- Seals one upright edge of an insulated cabinet door and holds the door shut by magnetism.
- Gap between the door's frame and the cabinet's front: 16 mm when shut.
- Datum: the edge of the door's inner liner, a 0.8 mm sheet 781 mm high. The liner is screwed down to stand 1.1 mm off the door's frame, and can clamp the part there. Its six screws stand along its top and bottom edges, none along the upright ones.
- The cabinet offers a flat steel band from 16 mm inside the datum to 3 mm outside it.
- Magnet strip: 9 x 3 mm, slid in from the end.
- At each corner it joins a strip of the same section at right angles.
- The liner beside it becomes very hot when the cabinet is baked at 180 °C.
- The door should open with less than 50 N.
- 4,000 a year.

The magnet must reach the steel by itself even if the door hangs slightly off. So I put it at the front of a hollow section with walls of about 1.2 mm, which can bend. The magnet cannot stretch them: with silicone of 2 MPa, 1 mm over their 7.6 mm height takes 2 x 2.4 / 7.6 = 0.6 N per mm of length, and such a strip pulls only a few hundredths. But the section is held at its outer side only and its floor lies loose on the liner, so where the gap is wide it leans forward and meets the steel with its inner edge. How far it follows is to be tested. The section is 16 mm high, equal to the gap, and only 1 mm of rubber covers the magnet, since pull falls quickly with distance.

The magnet lies from 8.5 mm inside the liner's edge to 0.5 mm outside it, wholly over the steel band. Its pocket is 9.5 x 3.3 mm, since one of the magnet's own size, 9 x 3 mm, would leave no play for sliding in a strip nearly 0.8 m long, and silicone drags. The magnet can shift by 0.25 mm to either side and stays over the band. The added height is taken from the web behind the magnet, which is 0.9 mm thick, and not from the rubber in front. The strips that it joins at the corners need the same pocket, and so come from the same die.

For fixing, a lip 1.5 mm thick tucks 8 mm under the liner. Screwing the liner down squeezes it to 1.1 mm only near the corners. To do so all along the upright edge would take 0.4 / 1.5 x 2 MPa x 8 mm = 4 N per mm, over 3 kN in all, and the thin sheet has no screws there to hold it down. Between the corners the lip is therefore hooked behind the liner rather than clamped: the slot above it, 0.4 mm wide as extruded, pinches the 0.8 mm sheet, and the closed frame keeps it from slipping off. This needs no adhesive on the liner.

The heat beside it rules out PVC, so the material is silicone. The section is constant and therefore extruded, then cut at 45° at both ends so that the corners bond into a closed frame. The opening force is to be tested.

The part in OpenSCAD (millimetres):

```openscad
// Long gasket.

$fn = 96;

T_DRAWN = 0.8;
COLLAR = 1.1;
GAP = 16;
LINER_H = 781;
MAGNET_W = 9;
MAGNET_T = 3;
PLAY_W = 0.5;  // play of the magnet in its pocket, for sliding it in
PLAY_T = 0.3;
SEAL_SECTION = [[-8, 0], [3, 0], [3, 4], [4, 6], [4, GAP - 1], [3, GAP], [-11, GAP], [-12, GAP - 1], [-13, 6], [-11, COLLAR + T_DRAWN],
                [0, COLLAR + T_DRAWN], [0, COLLAR + 0.4], [-8, COLLAR + 0.4]];
MAGNET_U = -4;
MAGNET_V = GAP - 1 - MAGNET_T / 2;
SEAL_HOLLOW = [[-10, 3.2], [1.8, 3.2], [2.8, 6.2], [2.8, 10.8], [-11.2, 10.8], [-11.7, 6.2]];
length = LINER_H;
eps = 1;

module seal_section() {
    difference() {
        polygon(SEAL_SECTION);
        polygon(SEAL_HOLLOW);
        translate([MAGNET_U, MAGNET_V - PLAY_T / 2])  // the play lies behind the magnet
            square([MAGNET_W + PLAY_W, MAGNET_T + PLAY_T], center = true);
    }
}

// Plan of the strip, with its ends mitred at 45 degrees
module mitred_plan() {
    back = -13 - eps;
    front = 4 + eps;
    polygon([
        [-length / 2 - back, back],
        [length / 2 + back, back],
        [length / 2 + front, front],
        [-length / 2 - front, front]
    ]);
}

module gasket() {
    intersection() {
        rotate([90, 0, 90])
            linear_extrude(height = 2 * length, center = true)
                seal_section();
        translate([0, 0, -eps])
            linear_extrude(height = GAP + 2 * eps)
                mitred_plan();
    }
}

gasket();
```
